Petrol vapour is heavier than air and gathers on the floor of a boat's engine-room bay. A fan high on the bulkhead has to draw it from there.

Heights are from the bay floor:

- The fan casing's underside is at 660. A spigot of 103.6 outside diameter points down from it, 22 long.
- The spigot's axis is 81 in front of an aluminium bulkhead. Brackets from that bulkhead will be bored to suit the duct.
- The intake must be no higher than 100.
- Flow is 200 m3/h, at no more than 8 m/s.
- The duct must keep its shape under suction and knocks, and withstand petrol and damp salt air.

Two per boat, 24 a year.

A straight drop needs only a straight pipe. I saw it from 6061-T6 tube, 110 outside with a 3 mm wall. It stands knocks and petrol that would trouble a thin hose, and it can be welded to aluminium brackets.

At its nominal 104 the bore slips over the 103.6 spigot. Its area is 8,500 mm2, so 200 m3/h flows at 6.5 m/s. The outside stays 26 mm clear of the bulkhead.

That is a play of only 0.4, and the bore of extruded tube can vary by more than that. Merely sawn, a tube at the small end wouldn't go on. So the top 25 mm of every tube is bored out to 104.5 before the brackets are welded. The spigot reaches 21 into it with 0.9 of play, and the wall there is still 2.75. The gap round the spigot is 147 mm2, under 2% of the bore's area, so little air is drawn in up there. A tube whose bore is already wider than 104.5 goes on as it is.

The tube is 599 long. Its top ends 1 mm under the fan casing, so it can't press on it, and its mouth is 60 above the floor. The ring-shaped gap under the mouth is pi x 104 x 60 = 19,600 mm2, more than twice the bore, and doesn't choke the flow. Both ends are cut square.

The model, in build123d:

```python
"""Bay duct. Draws fuel vapour from the floor of the power bay.

The tube stands on z = 0, its mouth, which is 60 above the bay floor.
SOLE_Z and the fan's height in BLOWER_AT count from a level 430 below that floor.
"""

from build123d import *

SOLE_Z = 420
SOLE_T = 10
SOLE_TOP = SOLE_Z + SOLE_T
BLOWER_AT = (690, 1145)
SCROLL_H = 110
BAY_DUCT_D = 110
BAY_DUCT_WALL = 3
BAY_DUCT_Z = SOLE_TOP + 60
SPIGOT_SEAT = (104.5, 25)  # bored into the top, diameter and depth: the bore of extruded tube varies by more than its play on the fan's spigot


def outline(points, mode=Mode.ADD):
    """A polygon in the open sketch; a third number rounds that corner."""
    face = Face(Wire.make_polygon([p[:2] for p in points]))
    for x, y, radius in (p for p in points if len(p) == 3):
        face = face.fillet_2d(radius, [face.vertices().sort_by_distance((x, y, 0))[0]])
    add(face, mode=mode)


def turned(points, plane=Plane.XZ, mode=Mode.ADD):
    """Revolves a profile of (radius, height) about the plane's upright axis."""
    with BuildSketch(plane) as profile:
        outline(points)
    revolve(profile.sketch, Axis(plane.origin, plane.y_dir), mode=mode)


bore_d = BAY_DUCT_D - 2 * BAY_DUCT_WALL
d = BAY_DUCT_D
length = BLOWER_AT[1] - SCROLL_H / 2 - 1 - BAY_DUCT_Z

with BuildPart() as tube:
    seat_d, seat_depth = SPIGOT_SEAT
    turned([(bore_d / 2, 0), (d / 2, 0), (d / 2, length), (seat_d / 2, length), (seat_d / 2, length - seat_depth), (bore_d / 2, length - seat_depth)])

result = tube.part
```
